Eight hundred of these a year will line the slider blocks of a hand-wound slide and run on 29.98 mm chromed tubes. Each sits in a 33 mm H7 seat in an aluminium block. Measure from the lip at the bottom of that seat: the seat is 47 mm deep, with a groove 34.4 mm across from 20.5 to 23.5 mm. The lip's own bore is 30.5 mm.

A 1.6 mm slit runs along one side of the seat, and a screw across it draws the block's jaws together to take up wear, so the bush has to follow them. It should push in by hand, stay in while the table moves both ways, and start with no more than 0.1 mm of play. Load is 1,265 N across the tube, in light dust with occasional grease. There is no money for a mould.

To follow the jaws, the bush is slit along its length and lies in its seat without a press. The lip holds it one way; a 34.2 mm barb in the groove holds it the other, with 0.1 mm of end play.

The slit is 4.5 mm wide for a reason: squeezing the barb from 34.2 to 33 mm takes π x 1.2 = 3.8 mm out of the circumference. Once the tube is in, the bush can't shrink enough for the barb to leave its groove.

Acetal slides on chrome with little grease and flexes without cracking. The bore is 30.06 mm, which gives 0.08 mm of play, and the wall is about 1.5 mm. At 44 mm long the pressure is 1,265 / (30.06 x 44), or about 1 MPa. Without a mould it is turned, bore and outside in one chucking so the wall is even, then slit.

The part in CadQuery (millimetres):

```python
"""Guide bush. z = 0 goes in first and stops at the lip; the gap, toward -x, is turned to the block's slit."""

import cadquery as cq

SMALL_BREAK = 0.3  # lead-in where there is little room
BLOCK_L = 50
LIP_L = 3
BUSH_SEAT, BUSH_ID, BUSH_L = 33, 30.06, 44  # 0.08 of play on the chromed tube before the jaws are drawn in
BUSH_GAP = 4.5  # lets the barb pass the seat, and holds grease
BARB_D, BARB_LAND, BARB_RAMP = 34.2, 1.2, 1.6
BARB_GROOVE_W = 3
BARB_PLAY = 0.1
BARB_GROOVE_X = (BLOCK_L - BARB_GROOVE_W) / 2
BARB_AT = BARB_GROOVE_X + BARB_GROOVE_W - BARB_PLAY - LIP_L


def turned(outline):
    """A solid of revolution about z, from its (diameter, z) corners."""
    return (
        cq.Workplane("XZ")
        .polyline([(d / 2, z) for d, z in outline])
        .close()
        .revolve(360, (0, 0), (0, 1))
    )


bush = (
    cq.Workplane("XY")
    .circle(BUSH_SEAT / 2)
    .circle(BUSH_ID / 2)
    .extrude(BUSH_L)
    .edges("%CIRCLE")
    .chamfer(SMALL_BREAK)
    .union(turned([(BUSH_SEAT, BARB_AT), (BUSH_SEAT, BARB_AT - BARB_LAND - BARB_RAMP), (BARB_D, BARB_AT - BARB_LAND), (BARB_D, BARB_AT)]))
    .cut(
        cq.Workplane("XY")
        .box(BARB_D, BUSH_GAP, BUSH_L, centered=(False, True, False))
        .translate((-BARB_D, 0, 0))
    )
)

result = bush
```
